The sheet-steel housing of a power unit has openings along both upper edges, left by its bent tabs and by screwdriver access. Close them after assembly, so that nothing loose falls onto the live boards inside.
- Datum for each edge: the housing's front end, its roof and its side face, in mm.
- Side openings lie between 2 and 35 from the front end and between 17.4 and 43.7 below the roof.
- A 7 mm roof hole is centred 29.5 from the front end and 7 in from the side.
- The edge between roof and side has an outside radius of 2.2.
- A chassis screw enters the roof 20 in from one side and must stay clear.
- Neighbouring chassis parts sit close, so add less than 0.5 to the width at each side.
- Two per unit: 40,000 a year.

The side openings and the roof hole are close enough for one piece of adhesive film, folded over the edge. Polyester film 0.1 thick bends round the 2.2 radius by hand and adds almost nothing to the width.

It is 38 wide, flush with the front end, so it covers the openings by 2 there and 3 at the back. On the side it reaches 50.5 below the roof, 6.8 past the lowest opening. On the roof it covers 12. That leaves 1.5 beyond the access hole, the narrowest land, and stays well clear of the chassis screw.

As a plain rectangle it fits either side of the housing, so one steel-rule die and one stock item cover both.

CAD program (FreeCAD, mm):

```python
"""Patch. Tape over the side openings and the roof hole, drawn for the housing's left side as seen from the front end.

The origin is where the planes of roof and side face meet, 19 behind the front end; x runs rearward, y outward, z up.
PATCH_LOW counts up from the housing's underside, which is HEIGHT below the roof.
"""

import math

import FreeCAD as App
import Part
from FreeCAD import Vector

SHEET, BEND = 1, 1.2
OUTER = BEND + SHEET
HEIGHT = 80
PATCH_W, PATCH_LOW, PATCH_TOP, FILM = 38, 29.5, 12, 0.1

low = PATCH_LOW - HEIGHT
x = -PATCH_W / 2


def bend(radius):
    """Quarter arc around the housing's bend, from the side to the roof."""
    mid = -OUTER + radius * math.cos(math.pi / 4)
    return Part.Arc(
        Vector(x, -OUTER + radius, -OUTER),
        Vector(x, mid, mid),
        Vector(x, -OUTER, -OUTER + radius),
    ).toShape()


side = Part.makePolygon([
    Vector(x, 0, -OUTER),
    Vector(x, 0, low),
    Vector(x, FILM, low),
    Vector(x, FILM, -OUTER),
])
top = Part.makePolygon([
    Vector(x, -OUTER, FILM),
    Vector(x, -PATCH_TOP, FILM),
    Vector(x, -PATCH_TOP, 0),
    Vector(x, -OUTER, 0),
])
profile = Part.Wire(side.Edges + [bend(OUTER + FILM)] + top.Edges + [bend(OUTER)])
patch = Part.Face(profile).extrude(Vector(PATCH_W, 0, 0))

result = patch
Part.show(result)
```
